Leads run through the middle of a robot's shoulder gear and must be kept away from its fast input shaft and its grease. Design the guard between them. Distances are from the gear's output face, inward.

The output ring turns with the arm and has a bore of 17.06 mm from 0 to 27, where the guard is bonded. The input shaft has a 19 mm bore, ends at 98 mm, and turns at up to 400 rpm round the guard. A lip seal in that shaft, for a 17 mm diameter, lies from 95 to 98 mm. The ring of a joint encoder, 4 mm wide with a plastic hub of 16.9 mm bore, is pressed on with its far face at 103 mm.

Six leads pass through, the thickest 4 mm, each with a plug of up to 6 mm. Sixty robots a year.

A length of drawn tube, ground outside and chamfered at one end, does all of this. The seal and the bonded bore both ask for 17 mm outside, and that leaves 1 mm all round inside the input shaft. The length is 103 mm, from the output face to the far side of the encoder ring.

I choose stainless steel 304. The seal's lip rubs on the tube at up to 0.36 m/s (17 mm at 400 rpm), which would wear a groove in bare aluminium, and the steel doesn't rust behind the lip. Drawn tube scatters by up to 0.1 mm either way, and one of 17.1 mm would not enter the bonded bore of 17.06 mm. So it is ordered ground outside to 17 h9 (16.957 to 17 mm), which is also smooth enough for the lip, and the encoder's plastic hub takes up the scatter that is left.

The wall is 1.5 mm, which leaves a 14 mm bore. A 6 mm plug then passes beside the leads already in place. The tube is sawn to length, chamfered and tumbled, so that no burr cuts a lead or the seal as it goes in. A square inner end would catch the seal's lip, which is smaller than 17 mm until the tube spreads it. So that end has a chamfer outside, 0.7 mm deep and 1.5 mm long. This takes it down to 15.6 mm, and leaves the encoder ring 2.5 mm of full diameter to grip.

CAD program (FreeCAD, mm):

```python
"""Shoulder tube. z = 0 is the gear's output face; inward is -z, so the tube ends at z = -103."""

import FreeCAD as App
import Part
from FreeCAD import Vector

BIG = dict(wall=8, tube=17, tube_wall=1.5, foot=18)
G40 = dict(bearing=24, length=49, input=BIG)
WAVE_Z = 4
SEAL_LEAD = (0.7, 1.5)  # depth and length of the chamfer that spreads the seal's lip


def spline_seat(gear):
    """Where the circular spline lies on its housing. The cup's mouth and the wave generator end there too, under the teeth."""
    return -gear["bearing"] - gear["length"]


def back_of(gear):
    """The floor of the recess behind the gear, in which the input bearing's retainer lies."""
    return spline_seat(gear) - WAVE_Z


def drive_end(drive):
    return drive["wall"] + drive["foot"]


gear = G40
drive = gear["input"]
end, r, (depth, length) = back_of(gear) - drive_end(drive), drive["tube"] / 2, SEAL_LEAD

lead = Part.makeCone(r - depth, r, length, Vector(0, 0, end))
body = Part.makeCylinder(r, -end - length, Vector(0, 0, end + length))
bore = Part.makeCylinder(r - drive["tube_wall"], -end, Vector(0, 0, end))

result = body.fuse(lead).cut(bore).removeSplitter()
Part.show(result)
```
